Needed: 6,000 ailerons a year, one for each wing of a light survey aeroplane. Distances are from the hinge line, which lies in the wing's upper skin.

- The recess in the wing is 172 mm long. The wing is 9.5 mm thick at the hinge and 2.8 mm at the trailing edge, 39 mm behind. Both faces are flat, and the wing's front wall stands 0.8 mm ahead of the hinge.
- Two strips of hinge tape, 162 mm long and 0.05 mm thick. One lies on top, 12.5 mm wide; the other is folded down the front faces.
- At mid-length a control horn, its eye 17 mm below the hinge, with a 13 × 11 mm foot, centred 13 mm behind the hinge, its seat 4 mm below the top. A plate on top reaches down to it with two 4 mm bosses, 6.2 mm apart.
- Travel 20° each way.
- Hinge moment 0.05 N m in flight, 0.27 N m if the surface jams.

The piece only has to be light, straight and true to the wing's faces, so it is a plain wedge of moulded EPO bead foam, 170 mm long. That leaves 1 mm at each end of the recess.

Below a 1 mm upright land, the front face slopes back at 32°. With 20° of downward travel, 12° remain before it could close on the wing. The slope also gives the folded tape a face to stick to. A recess 0.25 mm deep sinks the upper tape below the skin.

For the horn, a flat is moulded 4 mm under the top, with a slot through the foam for the two bosses. They take the screws' clamping, which would crush foam: a jam puts 0.27 / 0.017 = 16 N on a 17 mm horn.

Everything is symmetrical about mid-length, so one mould serves both wings. The trailing edge keeps the wing's 2.8 mm, enough for beads to fill.

CAD program (FreeCAD, mm):

```python
"""Aileron."""

import math

import FreeCAD as App
import Part
from FreeCAD import Vector

EDGE = 2.8  # trailing edge, thick enough for the beads to fill
BACK = [(0.3, 1), (0.4, 0.97), (0.5, 0.885), (0.6, 0.75), (0.75, 0.48)]
HALF_SPAN = 675
ROOT_Y = 78
WING = [(ROOT_Y, 0, -241, 0, 25), (580, -18, -213, 0, 20), (600, -21, -212, 0.3, 19.5), (616, -28, -210.5, 1.5, 18), (630, -40, -208.5, 3.5, 16),
        (641, -52, -207, 6, 14), (650, -65, -205.5, 8.5, 12), (657, -80, -204, 10.5, 10), (663, -97, -202.5, 12.5, 8), (668, -117, -201, 14.5, 6.3),
        (672, -140, -200, 16, 4.8), (674, -162, -199.5, 17, 3.8), (HALF_SPAN, -184, -199, 17.5, 3.2)]
AILERON_Y, AILERON_CHORD, AILERON_HALF = 504, 39, 85
HINGE_GAP = 1.6
BEVEL = 32
TAPE_W = 12.5
TAPE_SEAT = 0.25
TAPE_SHORT = 4
HORN_X, HORN_GRIP = -13, 4  # from the hinge line
PLATE_L = 13
PLATE_W = 11
HORN_SCREW_Y = 3.1
BOSS_D = 4


def tan(degrees):
    return math.tan(math.radians(degrees))


def block(x, y, z):
    return Part.makeBox(x[1] - x[0], y[1] - y[0], z[1] - z[0], Vector(x[0], y[0], z[0]))


def prism(side_view, y0, y1):
    """An outline in x and z, drawn out from y0 to y1."""
    points = [Vector(x, y0, z) for x, z in side_view]
    return Part.Face(Part.makePolygon(points + points[:1])).extrude(Vector(0, y1 - y0, 0))


def straight_row(rows, y):
    """The row at y, in the straight part of a panel."""
    t = (y - rows[0][0]) / (rows[1][0] - rows[0][0])
    return [a + (b - a) * t for a, b in zip(*rows[:2])]


def control(rows, station, chord, sides):
    """Length and wedge angle of one surface. The hinge lies in the upper skin, parallel to the trailing edge; sides is 2 if both skins slope."""
    _, lead, trail, _, thick = straight_row(rows, station)
    tilt = math.atan2(BACK[-1][1] * (thick - EDGE) / sides, (1 - BACK[-1][0]) * (lead - trail))
    return chord / math.cos(tilt), sides * math.degrees(tilt)


def tape_seat(half_span):
    half = half_span - TAPE_SHORT + 0.5
    return block((-TAPE_W / 2 - 0.3, TAPE_W / 2 + 0.3), (-half, half), (-TAPE_SEAT, 3 - TAPE_SEAT))


def surface_blank(length, wedge, half_span):
    """The wedge behind the hinge, with the V relief under its front edge."""
    depth = (EDGE + (length - HINGE_GAP / 2 + tan(BEVEL)) * tan(wedge)) / (1 + tan(BEVEL) * tan(wedge))
    return prism([(-HINGE_GAP / 2, 0), (-length, 0), (-length, -EDGE), (-HINGE_GAP / 2 - (depth - 1) * tan(BEVEL), -depth), (-HINGE_GAP / 2, -1)], -half_span, half_span)


def horn_seat():
    """A flat for the horn's foot, and the slot that the backing plate's bosses stand in."""
    foot = block((HORN_X - PLATE_L / 2 - 0.3, 0), (-PLATE_W / 2 - 0.3, PLATE_W / 2 + 0.3), (-12, -HORN_GRIP))
    r = (BOSS_D + 0.3) / 2
    y, z = HORN_SCREW_Y, -HORN_GRIP
    a, b = Vector(HORN_X + r, -y, z), Vector(HORN_X + r, y, z)
    c, d = Vector(HORN_X - r, y, z), Vector(HORN_X - r, -y, z)
    outline = Part.Wire([
        Part.LineSegment(a, b).toShape(),
        Part.Arc(b, Vector(HORN_X, y + r, z), c).toShape(),
        Part.LineSegment(c, d).toShape(),
        Part.Arc(d, Vector(HORN_X, -y - r, z), a).toShape(),
    ])
    slot = Part.Face(outline).extrude(Vector(0, 0, HORN_GRIP + 1))
    return foot.fuse(slot)


length, wedge = control(WING, AILERON_Y, AILERON_CHORD, 1)

flap = surface_blank(length, wedge, AILERON_HALF)
flap = flap.cut(tape_seat(AILERON_HALF)).cut(horn_seat())

result = flap.removeSplitter()
Part.show(result)
```
